This part is the fixed iron of a brake magnet: it holds the coil, backs the springs and pulls a 4.5 mm steel plate of 27 mm bore across 0.25 mm with at least 390 N. The ring coil is 40.2 inside, 56.8 outside and 12 long, with leads leaving at 0 degrees. There, 34 mm from the axis, the end of their connector, 5.8 mm wide and 3.5 thick radially, reaches 6.45 mm in from the pole face. All else lies on a 67 mm circle: three springs, 7 mm across and 14.75 long when fitted, at 90, 210 and 330 degrees; three hollow M7 x 0.75 adjusting screws at 30, 150 and 270, engaged 5 mm, each with an M4 cap screw through it from the rear; M4 cover screws at 60 and 240; M4 x 16 release screws passing from the rear at 120 and 300. A 12 mm shaft ends at its centre, the cover rests on its rear face and is 79.4 inside. 5,000 a year.

Flux decides the iron. For 390 N over an inner pole of 684 mm² facing the plate and an outer one of about 1,840, it takes 0.7 mWb. That is 1.0 T in the inner pole, and 1.1 T in the 5 mm floor behind the coil, which low-carbon S235 carries easily.

The body is turned from bar, 78 x 17.5 mm with a 20 mm bore. A groove from 40 to 57 mm, 12.5 deep, takes the coil, and an 8 mm slot, open at the face and the rim, takes its wires and the end of their connector, with 1.1 mm free on either side.

Spring pockets are 14.5 mm deep, which with the 0.25 gap makes the springs' fitted length. They leave 1.25 mm to the coil's groove. The M7 threads run 7.5 mm deep, so the adjusting screws can go further in as the linings wear. The clamping screws get 8 mm counterbores, so the cover can rest flat on the rear face. The release screws get them too, since a 16 mm screw from that face would end short of the plate. Zinc plating keeps rust off.

The model, in CadQuery:

```python
"""Magnet body."""

from math import cos, radians, sin
import cadquery as cq

CLEAR = {3: 3.4, 4: 4.5, 5: 5.5, 6: 6.6}
BRAKE_D = 78
BRAKE_PCD = 67
BRAKE_M = 4
BRAKE_SCREW_ANGLES, SPRING_ANGLES = (30, 150, 270), (90, 210, 330)
COVER_SCREW_ANGLES, RELEASE_ANGLES = (60, 240), (120, 300)
YOKE_L, YOKE_BORE, COIL_ID, COIL_OD, COIL_DEEP = 17.5, 20, 40, 57, 12.5
SLEEVE_M = 7
SLEEVE_PITCH = 0.75
SLEEVE_TAPPED = 7.5
POCKET_D, POCKET_DEEP, SINK_D, SINK_DEEP = 7.5, 14.5, 8, 5.5
LEAD_W = 8


def polar(r, angle):
    return r * cos(radians(angle)), r * sin(radians(angle))


def circle_of(pcd, angles):
    """Places on a pitch circle."""
    return [polar(pcd / 2, a) for a in angles]


SLEEVE_DRILLED = SLEEVE_TAPPED + 1.5

front = cq.Workplane("XY")
rear = cq.Workplane("XY", origin=(0, 0, YOKE_L))

yoke = cq.Workplane("XY").circle(BRAKE_D / 2).circle(YOKE_BORE / 2).extrude(YOKE_L)
yoke = yoke.faces("<Z").edges(cq.selectors.RadiusNthSelector(-1)).chamfer(0.4)
yoke = yoke.faces(">Z").edges(cq.selectors.RadiusNthSelector(-1)).chamfer(1.2)

yoke = (
    yoke.copyWorkplane(front)
    .circle(COIL_OD / 2)
    .circle(COIL_ID / 2)
    .cutBlind(COIL_DEEP)
    .copyWorkplane(front)
    .moveTo(COIL_OD / 2 - 2 + BRAKE_D / 4, 0)
    .rect(BRAKE_D / 2, LEAD_W)
    .cutBlind(COIL_DEEP)
)

for d, deep, angles in (
    (POCKET_D, POCKET_DEEP, SPRING_ANGLES),
    (SLEEVE_M, SLEEVE_TAPPED, BRAKE_SCREW_ANGLES),
    (SLEEVE_M - SLEEVE_PITCH, SLEEVE_DRILLED, BRAKE_SCREW_ANGLES),
):
    yoke = yoke.copyWorkplane(front).pushPoints(circle_of(BRAKE_PCD, angles)).circle(d / 2).cutBlind(deep)

yoke = (
    yoke.copyWorkplane(rear)
    .pushPoints(circle_of(BRAKE_PCD, BRAKE_SCREW_ANGLES + RELEASE_ANGLES))
    .cboreHole(CLEAR[BRAKE_M], SINK_D, SINK_DEEP)
    .copyWorkplane(rear)
    .pushPoints(circle_of(BRAKE_PCD, COVER_SCREW_ANGLES))
    .hole(BRAKE_M)
)

result = yoke
```
